The cover panels of a small pump cabinet need something to screw into along their lower edges. We use four of these pieces in each cabinet, 1,200 a year, all alike.

Each stands on the cabinet's flat steel base and is joined to it for good before painting. Take the base's top face as z = 0 and the panel's inner face as y = 0. Two M4 screws come through the panel at z = 8 mm, 119 mm apart. The panel must lie flat against the piece. It comes off at every service, so the threads have to stand repeated use. The load is only that of holding a 1 mm sheet panel in place.

Two threads above a flat base call for no more than an angle. I fold it from 1 mm DC01, laser-cut, with a single bend of 1 mm inside radius. It is spot-welded to the base and powder-coated with it.

One millimetre of sheet holds barely one and a half turns of an M4 thread, which would strip after a few services. The upright therefore has two 5.4 mm holes for clinch nuts, 119 mm apart and 8 mm up. At that height the nut's rim, 7.9 mm across, stays 2 mm above the bend and lies on flat metal.

The upright is 15 mm high and 133 mm long, which leaves 7 mm from each hole's centre to the end and to the top. An M4 clinch nut wants about 6.9 mm from its centre to any edge, or the edge bulges as the nut is pressed in and grips it less well. An upright 14 mm high and 132 mm long would be 0.9 mm short at the top and 0.4 mm at each end. The foot is 18 mm deep, of which 16 mm is flat for the welding electrodes.

The model, in CadQuery:

```python
"""Sill. An angle spot-welded on the tray; a panel's lower screws go into it"""

import cadquery as cq

BOTH = (1, -1)
CLINCH_HOLE = 5.4
TRAY_Z = 66
SKIN = 1
SKIN_R = 1
RETURN = 16
SILL_Z = 74
SILL_H = 15
SILL_SPAN = 119

sill = (
    cq.Workplane("YZ")
    .polyline([
        (RETURN + 2, 0),
        (0, 0),
        (0, SILL_H),
        (SKIN, SILL_H),
        (SKIN, SKIN),
        (RETURN + 2, SKIN),
    ])
    .close()
    .extrude(SILL_SPAN / 2 + 7, both=True)  # a clinch nut wants 6.9 from its centre to any edge
    .edges(cq.selectors.NearestToPointSelector((0, 0, 0)))
    .fillet(SKIN_R + SKIN)
    .edges(cq.selectors.NearestToPointSelector((0, SKIN, SKIN)))
    .fillet(SKIN_R)
)

sill = (
    sill.copyWorkplane(cq.Workplane("XZ"))
    .pushPoints([(s * SILL_SPAN / 2, SILL_Z - TRAY_Z) for s in BOTH])
    .circle(CLINCH_HOLE / 2)
    .cutBlind(-SKIN)
)

result = sill
```
